When a cleaning robot of up to 410 kg stands dead in a corridor, someone has to push or pull it away by this grip on its flat rear panel. It is fixed at two points, level with each other and 640 mm apart. At each, an M8 screw comes from inside through a steel sleeve and stands 12 mm out of the panel. Gloved hands must fit behind the grip, and it may reach at most 150 mm out from the panel. People also lean on it and jerk it, so allow 600 N in any direction at its middle. It is wiped daily with disinfectant. Quantity: 60 a year.

A single bent rod needs no welds and has no corners that hold dirt. I choose solid stainless 304, 20 mm thick, polished: it stands disinfectant with no coating to wear off, and fills the hand.

Both legs leave the panel square and turn with a 50 mm bend radius into the grip. The rod's axis lies 110 mm out, which leaves 100 mm behind it for a gloved hand and ends 120 mm from the panel.

A 600 N pull at the middle, taken as on a beam free to turn at its ends, gives 600 × 640 / 4 = 96 N·m, or 122 MPa in the rod, below the yield of about 200 MPa. Leaning on it puts 33 N·m on each foot; the M8 screw resists that with about 3.3 kN. Each end is tapped 20 mm deep, so the 12 mm of screw never bottoms.

CAD program (CadQuery, mm):

```python
"""Handle."""

import cadquery as cq

SIDES = (1, -1)
PITCH = {3: 0.5, 4: 0.7, 5: 0.8, 6: 1, 8: 1.25, 10: 1.5, 12: 1.75}


def holes(body, points, d, depth):
    """Holes that start at the points of the XZ plane and run along +Y. A thread is plain, at its major diameter."""
    return body.copyWorkplane(cq.Workplane("XZ")).pushPoints(points).hole(d, depth)


def blind_threads(body, points, d, depth):
    """Tapped holes, drilled three pitches deeper."""
    body = holes(body, points, d, depth)
    return holes(body, points, round(d - PITCH[d], 1), depth + 3 * PITCH[d])


HANDLE_X = 320
HANDLE_D = 20
HANDLE_OUT = 110
HANDLE_BEND = 50
HANDLE_TAP = 20

path = (
    cq.Workplane("XY")
    .moveTo(HANDLE_X, 0)
    .lineTo(HANDLE_X, HANDLE_OUT - HANDLE_BEND)
    .tangentArcPoint((HANDLE_X - HANDLE_BEND, HANDLE_OUT), relative=False)
    .lineTo(-HANDLE_X + HANDLE_BEND, HANDLE_OUT)
    .tangentArcPoint((-HANDLE_X, HANDLE_OUT - HANDLE_BEND), relative=False)
    .lineTo(-HANDLE_X, 0)
)
handle = cq.Workplane("XZ", origin=(HANDLE_X, 0, 0)).circle(HANDLE_D / 2).sweep(path)
handle = blind_threads(handle, [(s * HANDLE_X, 0) for s in SIDES], 8, HANDLE_TAP)

result = handle
```
